This member runs across the foot of a light roof's gable, 1,190 mm to each side of the middle. Lengthwise roof tubes butt against its inner face at 0, 528 and 1,175 mm each side; the gable post and the rafter feet stand 20 mm above its underside, and its inner and outer faces are 30 mm apart. A 1.5 mm gable sheet is fixed outside by 4 mm rivets at 330, 660 and 1,130 mm each side, 10 mm up, and a folding roof wing hangs with 61 N below each end at 1,175 mm. Eighty a year, always outdoors, as light as possible.

The neighbours leave 20 mm of height and 30 mm of depth, so a 20 × 30 × 2 mm tube fills the space. In aluminium 6063-T6 it weighs about 1.15 kg; steel of the same size would weigh nearly three times as much, at the top of a vehicle that can tip.

Even if the lengthwise tube at 1,175 mm gave no help, the wing's load would act 647 mm beyond the one at 528 mm: 61 N × 0.647 m = 39 N m. The flat-lying section has only about 1.1 cm³, which gives 36 MPa. That is acceptable even where welding softens the alloy.

The tube is sawn square to 2,380 mm, and its exposed ends are deburred. Six 4.1 mm rivet holes go through the outer wall only, at mid-height, where bending stress is lowest.

The part in build123d (millimetres):

```python
"""Gable tie. It lies along Z, with one end at z = 0 and its middle at z = 1190; X points up and Y to the gable's outside, both from the tube's centre line."""

from functools import cache
from math import cos, radians, sin, tan
from build123d import *

X = Vector(1, 0, 0)
Y = Vector(0, 1, 0)


def sind(a): return sin(radians(a))


def cosd(a): return cos(radians(a))


def tand(a): return tan(radians(a))


ALU_20_30 = (20, 30, 2, 2.5)
EDGE_BREAK = 0.3
VENT_D = 11  # for galvanized tubes only; this aluminium one has no vents
EAVE_X = 1190
TIE_RIVET_X = (330, 660, 1130)


def rods(starts, way, d, length, mode=Mode.ADD):
    with Locations(*[Plane(Vector(p), z_dir=way) for p in starts]):
        Cylinder(d / 2, length, align=(Align.CENTER, Align.CENTER, Align.MIN), mode=mode)


def holes(starts, way, d, depth):
    rods(starts, way, d, depth, Mode.SUBTRACT)


def tube(section, length, start=0, end=0, vents=False, bare=False):
    """A length of hollow section or pipe along Z, its depth along X, sawn at the angles start and end; if an end stays bare, its square cuts are broken inside and out."""
    deep = section[0]
    with BuildSketch(Plane.XY.offset(-2 * deep)) as stock:
        if len(section) == 2:
            Circle(deep / 2)
            Circle(deep / 2 - section[1], mode=Mode.SUBTRACT)
        else:
            _, wide, wall, r = section
            RectangleRounded(deep, wide, r)
            RectangleRounded(deep - 2 * wall, wide - 2 * wall, r - wall, mode=Mode.SUBTRACT)
    extrude(stock.sketch, length + 4 * deep)
    split(bisect_by=Plane((0, 0, 0), z_dir=(-sind(start), 0, cosd(start))))
    split(bisect_by=Plane((0, 0, length), z_dir=(sind(end), 0, -cosd(end))))
    if bare:
        chamfer(faces().filter_by(Axis.Z).edges(), EDGE_BREAK)
    if vents:
        holes([(0, 0, z) for z in (22 - tand(start) * deep / 2, length - 22 - tand(end) * deep / 2)], -X, VENT_D, deep)


RIVET_HOLE = 4.1
TIE_RIVETS = [side * x for side in (1, -1) for x in TIE_RIVET_X]


@cache
def make_gable_tie():
    with BuildPart() as part:
        tube(ALU_20_30, 2 * EAVE_X, bare=True)
        holes([(0, 0, EAVE_X + x) for x in TIE_RIVETS], Y, RIVET_HOLE, 20)
    return part.part


result = make_gable_tie()
```
